- Strengthens the top edge of a cloth wall that closes a ball-catching trough under a table's end.
- The wall: a flat triangle of woven cloth, 0.5 mm thick. Its top edge is 1,603 mm long; its lowest point is 90 mm below the middle of that edge.
- At both ends the edge is sewn to sleeves on two sprung arms, which keep it taut with 17 N.
- Balls of 2.7 g roll along the inside; the outside is free.
- The arms fold together for storage, so it must fold with the wall thousands of times.
- Its edges must not fray.
- 2,000 a year.

Without a stronger edge, the 17 N would run through the wall's single cloth and its seam and stretch them into a sag. A second layer along the edge shares the pull.

Woven polyester like the wall's stretches as the wall does, so the seam doesn't pucker, and it folds without cracking. At 20 mm wide and 0.5 mm thick it would carry the whole 17 N at 1.7 MPa. That width also leaves room for two rows of stitching.

It lies on the outside, so balls don't catch on its lower edge. It keeps its full 20 mm to both ends and runs 25 mm past the wall's corners, so it is 1,653 mm long. If its ends followed the wall's slanting sides, it would run out to a point just where the sleeves pull on it: 8 mm from the tip it would be only 0.9 mm wide, which is too little to hold a seam, and the 17 N would load it with 38 MPa. Over the last 178 mm before each corner the strip is wider than the wall. Its lower edge is free there, so it can turn back under the trough until the strip lies flat on the sleeve. The last 25 mm reach half-way round the sleeve and are sewn to it.

It is too long for a cutting die, so a laser cuts it. The heat also melts the polyester's edge, which keeps it from fraying.

The model, in FreeCAD:

```python
"""Wall binding. It is drawn flat: its top edge runs along X, with a corner of the wall on the origin, Y points down the wall, and Z into the trough."""

import math
import FreeCAD as App
import Part
from FreeCAD import Vector

NET_PIN_X = -52
NET_PIN_W = 12.7
BRACKET_X = NET_PIN_X - NET_PIN_W / 2
STAY_D = 9.525
HINGE_WASHER = 0.8
STAY_ROOT, STAY_RISE = (BRACKET_X + HINGE_WASHER + STAY_D / 2, 30, 695), 35
STAY, STAY_PAST = (653, 82, 250, 179, (12, 52)), 6  # its end runs past the corner's middle
CORNER_D = 25
CLOTH, TAPE = 0.5, 20
UPRIGHT_W = 25


def polar(radius, angle, about=(0, 0)):
    return about[0] + radius * math.cos(math.radians(angle)), about[1] + radius * math.sin(math.radians(angle))


FORWARD = Vector(-1, 0, 0)


def on_bracket(root, rise):
    """Where a tube of the frame starts: it rises outwards, and its bend turns forward."""
    way = Vector(0, math.cos(math.radians(rise)), math.sin(math.radians(rise)))
    return App.Placement(Vector(*root), App.Rotation(way, FORWARD, way.cross(FORWARD), "XYZ"))


def along(start, bent, angle, run=0):
    """A point of such a tube: so far round its bend, then straight on."""
    first, _, radius = bent[:3]
    x, y = polar(run, angle, polar(radius, angle - 90, (first, radius)))
    return start.multVec(Vector(x, y, 0))


STAY_START = on_bracket(STAY_ROOT, STAY_RISE)
STAY_TIP = along(STAY_START, STAY, STAY[1], STAY[3] - STAY_PAST)
STAY_WAY = STAY_TIP - along(STAY_START, STAY, STAY[1])
CORNER = App.Placement(STAY_TIP, App.Rotation(Vector(0, 0, 1), -math.degrees(math.atan2(STAY_WAY.y, -STAY_WAY.x))))
TOE = CORNER.multVec(Vector(-UPRIGHT_W / 2, (CORNER_D + CLOTH) / 2, 0))  # taken at the height of the stay's tip

WALL_EDGE = 2 * TOE.y  # length of the wall's top edge
LAP = 25  # past each corner of the wall, half-way round an arm's sleeve

# full width to both ends, for the seams on the sleeves
cloth = Part.makeBox(WALL_EDGE + 2 * LAP, TAPE, CLOTH, Vector(-LAP, 0, -CLOTH / 2))

result = cloth
Part.show(result)
```
